This shelf carries a robot's arm and monitor between two uprights. Datum: the arm's waist axis, at the shelf's top; x forward, sizes in mm.

- Upright blocks underneath: M5 at x = -132.9 and -52.9, y = ±197. The uprights' inner edges are at y = ±214.
- Support post below: M5 at x = -194, y = 0. A keyboard deck is under it.
- Arm foot: 130 across, M5 on an 80 square. Its servo hangs through, from x = -44 to 14, 34 wide.
- Arm rest: M4 at x = -98.3 and -85.3, y = 0.
- Monitor stand: M4 at x = -223, y = ±22; its toes reach x = -286.
- Leads: two grommets for 25 holes, at x = -136 and -170.
- Edging strips get welded underneath.

Load: 200 N down at any edge. People lean on it; heads of the block and post screws must be flush. 40 a year.

The shelf must be flat, weldable and full of holes, so it is laser-cut from 4.76 mm plate of 5052-H32, then countersunk and chamfered where hands meet it, by 0.3 mm, which the model leaves out.

It is 424 mm wide, 2 mm clear of each upright. The rear edge, at x = -289, just holds the monitor's toes; the front ends at x = 105. Slanting sides and rounded corners, 60 mm at the rear, leave nothing to catch a sleeve.

With 200 N at the front edge, the section at the servo's opening bends with 200 × 152 N mm. Over 384 mm of width that is 21 MPa. The uprights also bear the post's pull on the rear, 220 N, so 420 N in all. If only a strip 100 mm wide carried that across to them, over the 394 mm between their screws, it would see about 110 MPa, still below the plate's yield of about 190 MPa.

The same load lifts the rear with about 220 N, which the post's screw holds.

The opening, 64 x 40 mm, leaves the servo 3 mm all round. Block and post screws are countersunk; the other screw holes are plain, for screws from below.

The model, in build123d:

```python
"""Arm shelf. Here the arm's waist axis is at x = -27, and z = 0 is the shelf's underside."""

from collections import namedtuple
from functools import cache
from math import radians, tan
from build123d import *

HEAVY = 3.04
PLATE = 4.76
RIGHT, LEFT = SIDES = (-1, 1)
CLEAR = {2: 2.4, 2.5: 2.9, 3: 3.4, 4: 4.5, 5: 5.5, 6: 6.6, 8: 9}
SUNK_HEAD = 2.24  # ISO 10642, times the thread
HALF = 212  # half the shelf's width
GROMMET_HOLE = 25
LEAN = 4.5
UPRIGHT_KNEE = (-99, 342)
SHELF_BLOCK = (50.8, 19.05)
SHELF_SCREWS = (40, 197)
ARM_SHELF_Z = 622
ARM_SHELF_REAR, ARM_SHELF_FRONT, ARM_SHELF_ROUND = [(-184, HALF), (-316, 165)], [(-55, HALF), (78, 84)], (60, 9)
SHELF_POST = (-221, 0)
ARM_GROMMET = (-163, 0)
MONITOR_GROMMET = (-197, 0)
STAND_X = -244
STAND_HOLES = [(-6, -22), (-6, 22)]
Servo = namedtuple("Servo", "width length depth nose horn pcd screw pilot pin face_x face_y side_x side_z")  # pin: diameter and height
LARGE = Servo(34, 58, 44, 14, 26, 22, 2.5, 10, (3, 5.5), (-22, -39), 13, (-6, -30), (-12, -32))
BUFFER = (15, 15, 12.6)
WAIST_X = -27
PEDESTAL_BOLTS = 80
TURNTABLE_Z = (36, 41)
SHOULDER_Z = TURNTABLE_Z[1] + HEAVY + LARGE.width / 2
SHOULDER_POSE = -54
CHEEK_H = 30
REST_TAB = (88, 122)
REST_SCREWS = (18, 31)


def on_z(points, z, way=1):
    return [Location(Plane((x, y, z), x_dir=(1, 0, 0), z_dir=(0, 0, way))) for x, y in points]


def grid(xs, ys):
    return [(x, y) for x in xs for y in ys]


def pair(size, middle=0):
    return (middle - size / 2, middle + size / 2)


def both(points):
    return [(x, side * y) for side in SIDES for x, y in points]


def mirrored(half):
    """An outline or a line from its left half."""
    return [(x, y) for x, y in half if y] + [(x, -y) for x, y in half[::-1] if y]


def shifted(points, by):
    return [(x + by[0], y + by[1]) for x, y in points]


def upright_x(z):
    return UPRIGHT_KNEE[0] - (z - UPRIGHT_KNEE[1]) * tan(radians(LEAN))


def shelf_screws(z):
    return grid(pair(2 * SHELF_SCREWS[0], upright_x(z - PLATE - SHELF_BLOCK[1] / 2)), pair(2 * SHELF_SCREWS[1]))


WAIST = Pos(WAIST_X, 0, ARM_SHELF_Z)
SHOULDER = WAIST * Pos(0, 0, SHOULDER_Z)
UPPER = SHOULDER * Rot(0, SHOULDER_POSE - 90, 0)
REST_TOP = WAIST.inverse() * UPPER * on_z([(0, 0)], CHEEK_H / 2 + BUFFER[1], -1)[0]  # the rest's tab, from the waist
REST_ENDS = [(p.X, p.Z) for p in ((REST_TOP * Pos(x, 0, 0)).position for x in REST_TAB)]
REST_HOLES = [(REST_ENDS[1][0] + x, 0) for x in REST_SCREWS]


def outline(points, radius=0, plane=Plane.XY):
    """A polygon; radius rounds all corners, or those that a {corner: radius} names."""
    with BuildSketch(plane) as sketch:
        Polygon(*points, align=None)
        for corner, r in (radius if isinstance(radius, dict) else dict.fromkeys(points, radius)).items():
            if r:
                fillet(sketch.vertices().sort_by_distance(Vector(corner))[0], r)
    return sketch.sketch


def half_section(points):
    """The section of a round piece about z, from (radius, z) points."""
    return outline(points, plane=Plane.XZ)


@cache
def hole_shape(*points):
    with BuildPart() as shape:
        revolve(half_section([(0, 0), *points]), Axis.Z)
    return shape.part


def hole(places, *points):
    shape = hole_shape(*points)
    with Locations(*places):
        add(shape, mode=Mode.SUBTRACT)


def drilled(places, d, depth):
    """A plain hole; a thread that goes right through is drawn so, at its major diameter."""
    hole(places, (d / 2, 0), (d / 2, -depth), (0, -depth))


def countersunk(places, m, depth):
    rim, r = SUNK_HEAD * m / 2, CLEAR[m] / 2
    hole(places, (rim, 0), (r, r - rim), (r, -depth), (0, -depth))


def shelf_plate(rear, front, rounds, z):
    corners = {**dict.fromkeys(both(rear[1:]), rounds[0]), **dict.fromkeys(both(front[1:]), rounds[1])}
    extrude(outline(mirrored(front[::-1] + rear), corners), amount=PLATE, dir=(0, 0, 1))
    countersunk(on_z(shelf_screws(z), PLATE), 5, PLATE)


with BuildPart() as shelf:
    shelf_plate(ARM_SHELF_REAR, ARM_SHELF_FRONT, ARM_SHELF_ROUND, ARM_SHELF_Z)
    with BuildSketch():  # the waist servo hangs through
        with Locations((WAIST_X + LARGE.nose - LARGE.length / 2, 0)):
            RectangleRounded(LARGE.length + 6, LARGE.width + 6, 4)
    extrude(amount=PLATE, mode=Mode.SUBTRACT)
    drilled(on_z(grid(pair(PEDESTAL_BOLTS, WAIST_X), pair(PEDESTAL_BOLTS)), PLATE), CLEAR[5], PLATE)
    drilled(on_z(shifted(STAND_HOLES, (STAND_X, 0)), PLATE), CLEAR[4], PLATE)
    drilled(on_z(shifted(REST_HOLES, (WAIST_X, 0)), PLATE), CLEAR[4], PLATE)
    countersunk(on_z([SHELF_POST], PLATE), 5, PLATE)
    drilled(on_z([ARM_GROMMET, MONITOR_GROMMET], PLATE), GROMMET_HOLE, PLATE)

result = shelf.part
```
